Behind the robot's laser bay the space under the chassis is open. Close it with something that screens stray laser light and thrown soil, yet gives way if it meets a plant or a clod.

Heights are from the ground, widths from the robot's centre line. It fixes to the flat rear face of a chassis rail that reaches from 1,210 to 1,290 mm. Five M6 threads sit there at 1,250 mm, 320 mm apart and centred; a 30 mm wide steel strip will clamp the top edge. Steel corner covers begin 698 mm out on both sides, in the same plane, and end 760 mm above the ground; the space below them is left open for the steered rear wheels. Ridges with crop reach 300 mm and must pass underneath untouched. It hangs outdoors all year, in sun and rain. Yearly need: 20.

It has to be opaque, yield to a clod and survive sun and rain, which points to black EPDM sheet. At 4 mm it weighs about 6 kg and hangs flat under its own weight, without a frame.

The sheet is 1,390 mm wide, leaving 3 mm to each corner cover, so it swings freely and the slits stay narrow down to the covers' lower edge at 760 mm. It ends 410 mm above the ground, 110 mm over the tallest crop. Light can still leave through that gap, and also beside the curtain on both sides, where the lowest 350 mm of its edges have no cover next to them. So the curtain reduces the danger zone but does not remove it, and the zone must be set for all three openings.

The top edge stands 25 mm above the screw row, which lets the 30 mm strip grip rubber on both sides of the screws. The five holes are 6.6 mm for M6. Corners are rounded to 10 mm so that they do not start a tear. At 20 a year the outline is laser-cut, with no die.

The model, in FreeCAD:

```python
"""Rear curtain, drawn lying flat: x is from the robot's centre line, y is the height above the ground, z the thickness."""

import FreeCAD as App
import Part
from FreeCAD import Vector

Z = Vector(0, 0, 1)
CLEAR = {3: 3.4, 4: 4.5, 5: 5.5, 6: 6.6, 8: 9, 10: 11, 12: 13.5, 16: 17.5, 4.8: 5.5}
FLOOR_Z = 1290
NOSE = (120, 80, 5)
FACE_BOLT_Z = FLOOR_Z - NOSE[1] / 2
CURTAIN_T = 4
CURTAIN_Z = 410
REAR_CURTAIN_HALF, REAR_CURTAIN_BOLTS_X = 695, [320 * k for k in range(-2, 3)]


def both(half, about=0):
    return about - half, about + half


def grid(xs, ys, zs=(0,)):
    return [Vector(x, y, z) for z in zs for y in ys for x in xs]


def drill(shape, points, way, d, depth):
    return shape.cut([Part.makeCylinder(d / 2, depth, p, way) for p in points])


def block(xs, ys, zs, corner=0):
    """A block between limits, its upright edges rounded."""
    size = [max(limits) - min(limits) for limits in (xs, ys, zs)]
    box = Part.makeBox(*size, Vector(min(xs), min(ys), min(zs)))
    if not corner:
        return box
    upright = [e for e in box.Edges if e.BoundBox.XLength < 0.01 and e.BoundBox.YLength < 0.01]
    return box.makeFillet(corner, upright)


curtain = block(both(REAR_CURTAIN_HALF), (CURTAIN_Z, FACE_BOLT_Z + 25), (0, CURTAIN_T), 10)
curtain = drill(curtain, grid(REAR_CURTAIN_BOLTS_X, (FACE_BOLT_Z,)), Z, CLEAR[6], CURTAIN_T)

result = curtain
Part.show(result)
```
